Design the grip of a hand drill, please. The user pushes on its end with the palm, with up to 150 N, and leans on it sideways with 60 N. It also stores spare bits up to 70 mm long, which should lie wholly inside it when it is taken off the drill.

Datum: its front face. A steel sleeve, 13.1 mm outside and 10 mm inside, is pressed 18 mm into the front. A metal ferrule with a 19.1 mm bore is pressed over the outside and covers the first 16.5 mm. Two radial pins of 3 mm, 90 degrees apart, go through ferrule, handle and sleeve at 11 mm. The drill's tray leaves 130 mm behind the datum.

Hands will be dirty or damp, and the drill gets dropped. We make 8,000 a year.

The grip should be light, warm to the hand and tough, so I turn it from beech with the grain along the axis, and lacquer it.

The front is a tenon of 19.2 mm, 0.1 mm larger than the ferrule's bore, so the ferrule binds the wood where the sleeve is pressed in. It is 18 mm long, 1.5 mm more than the ferrule covers, so the ferrule never meets the shoulder.

A 13 mm bore takes the sleeve with 0.1 mm of interference and continues to 78 mm for the bits. Behind its drilled point nearly 15 mm of solid wood remains under the palm.

Outside, the handle swells from 24.6 mm at the shoulder to about 36.6 mm near the rear, then rounds off, so it fills the palm that pushes. At 96.5 mm long it stays well inside the tray. Two 3 mm holes through the tenon's wall take the pins.

The model, in FreeCAD:

```python
"""Handle."""

import math

import FreeCAD as App
import Part
from FreeCAD import Vector

HANDLE_BORE = 13
HANDLE_DEPTH = 78
FERRULE_D = 20.3
FERRULE_T = 0.6
HANDLE_X, HANDLE_L, TENON_L = 77, 96.5, 18
HANDLE_PIN_D, HANDLE_PIN_L, HANDLE_PIN_X, HANDLE_PIN_ANGLE = 3, 5, HANDLE_X + 11, 45  # two pins through ferrule, tenon and sleeve, clear of the bits
TENON_D = FERRULE_D - 2 * FERRULE_T + 0.1
handle_outside = [(TENON_D - 1, 0), (TENON_D, 1), (TENON_D, TENON_L), (24.6, TENON_L, 1.8), (27.2, 50, 110), (38.4, 75.5, 33), (28, HANDLE_L, 16), (0, HANDLE_L)]


def section(points):
    """The half section of a round piece."""
    corners = [Vector(p[0] / 2, 0, p[1]) for p in [*points, points[0]]]
    edges = []
    last = corners[0]
    for p, before, corner, after in zip(points[1:], corners, corners[1:], corners[2:]):
        if len(p) == 3:
            radius = p[2]
            back = (before - corner).normalize()
            ahead = (after - corner).normalize()
            half_angle = back.getAngle(ahead) / 2
            length = radius / math.tan(half_angle)
            start = corner + back * length
            end = corner + ahead * length
            middle = corner + (back + ahead).normalize() * (radius / math.sin(half_angle) - radius)
            edges.append(Part.LineSegment(last, start).toShape())
            edges.append(Part.Arc(start, middle, end).toShape())
            last = end
        else:
            edges.append(Part.LineSegment(last, corner).toShape())
            last = corner
    edges.append(Part.LineSegment(last, corners[0]).toShape())
    return Part.Face(Part.Wire(edges))


def solid(outside):
    """An outline, closed along the axis."""
    return [(0, outside[0][1]), *outside] + [(0, outside[-1][1])] * (outside[-1][0] > 0)


def drilled(d, mouth, depth):
    """A blind hole with the drill's point; it runs toward -z if depth is negative."""
    return [(0, mouth), (d, mouth), (d, mouth + depth), (0, mouth + depth * (1 + 0.3 * d / abs(depth)))]


def handle_pin_places(x):
    """The pins' outer ends, z outward, in a piece that begins at x; the three pieces are drilled together, but each lists its own holes"""
    return [
        App.Placement(Vector(0, 0, 0), App.Rotation(Vector(0, 0, 1), side * HANDLE_PIN_ANGLE))
        * App.Placement(Vector(FERRULE_D / 2, 0, HANDLE_PIN_X - x), App.Rotation(Vector(0, 1, 0), 90))
        for side in (1, -1)
    ]


handle = section(solid(handle_outside)).revolve(Vector(0, 0, 0), Vector(0, 0, 1), 360)
bore = section(drilled(HANDLE_BORE, 0, HANDLE_DEPTH)).revolve(Vector(0, 0, 0), Vector(0, 0, 1), 360)
handle = handle.cut(bore)  # holds the bits
for place in handle_pin_places(HANDLE_X):
    pin = Part.makeCylinder(HANDLE_PIN_D / 2, HANDLE_PIN_L, Vector(0, 0, -HANDLE_PIN_L))
    pin.Placement = place
    handle = handle.cut(pin)

result = handle
Part.show(result)
```
